- Job: the rear leg of a polished, rolling screen stand. It runs from a three-way joint down to a caster.
- Datum: the fork point, where the axes of post, front leg and this leg meet.
- Above: a vertical post, 50 mm outside. In front: a leg raked 31 degrees forward, also 50 mm outside at the fork. All three must blend into one smooth welded joint.
- This leg rakes 15 degrees back. Its underside is level, 700 mm below the datum.
- At the foot it takes a welded plug, 20 mm in diameter along the leg's axis and 12 mm high, which holds the upright caster stem 186 mm behind the datum.
- Load: up to 330 N upward at the wheel, which may trail 30 mm behind the stem. No yielding at 1.5 times.
- Indoors; kicked by shoes, wiped with cleaner; bright finish.
- 20,000 a year.

The bending falls from the fork to the foot, so the leg tapers with it: 50 mm outside at the top, to match its neighbours, and 22.8 mm at the sole. With a 1.2 mm wall the tip's bore is 20.4 mm, which takes the plug with 0.2 mm all round for welding.

Halfway down, 330 N at 123 mm on a 36.4 mm section gives about 36 MPa, or 54 at 1.5 times. 304 stainless yields at about 230 and polishes bright without a coating that shoes could chip.

The leg is rolled from a flat blank and welded along one seam on its underside, where it shows least. Swaging a tube would also give the taper, but a blank lets both mitres be cut in the flat. They follow the bisecting planes, 7.5 degrees off square to the post and 23 degrees to the axis against the front leg. Each stands back 0.1 mm for the weld.

The model, in CadQuery:

```python
"""Rear leg, drawn hanging straight down from the fork point at the origin; in the stand it is turned 15 degrees back about X, which levels the sole."""

from math import cos, radians, sin
import cadquery as cq

TUBE_D = 50
FORK_Z, FOOT_Z = 785, 85
FRONT_RAKE, REAR_RAKE = -31, 15
LEG_WALL, ROOT_GAP = 1.2, 0.2  # wall, and the gap at the welds
PLUG_D = 20
TIP_D = PLUG_D + 2 * LEG_WALL + 0.4


def lean(angle):
    """The direction that leans back from straight down by this angle."""
    return cq.Vector(0, sin(radians(angle)), -cos(radians(angle)))


def leg_length(rake):
    return (FORK_Z - FOOT_Z) / cos(radians(rake))


def leg_radius(rake, along):
    return (TUBE_D + (TIP_D - TUBE_D) * along / leg_length(rake)) / 2


def leg_cuts(rake, other_rake):
    """The mitres to the post and to the other leg, and the sole; the leg lies on the side to which each points."""
    normals = [(lean(0) - lean(angle - rake)).normalized() for angle in (180, other_rake)]
    mitres = [cq.Plane(normal * (ROOT_GAP / 2), (1, 0, 0), normal) for normal in normals]
    return *mitres, cq.Plane((0, 0, -leg_length(rake)), (1, 0, 0), lean(180 - rake))


rake = REAR_RAKE
other_rake = FRONT_RAKE

top, bottom = -15, leg_length(rake) + 15
cone = cq.Solid.makeCone(leg_radius(rake, bottom), leg_radius(rake, top), bottom - top)
leg = (
    cq.Workplane(obj=cone)
    .rotate((0, 0, 0), (0, 0, 1), 90 if other_rake > rake else -90)
    .translate((0, 0, -bottom))
)
for plane in leg_cuts(rake, other_rake):
    leg = leg.cut(cq.Workplane(plane).rect(200, 200).extrude(-200))

result = cq.Workplane(obj=leg.faces("%CONE").val().thicken(-LEG_WALL))
```
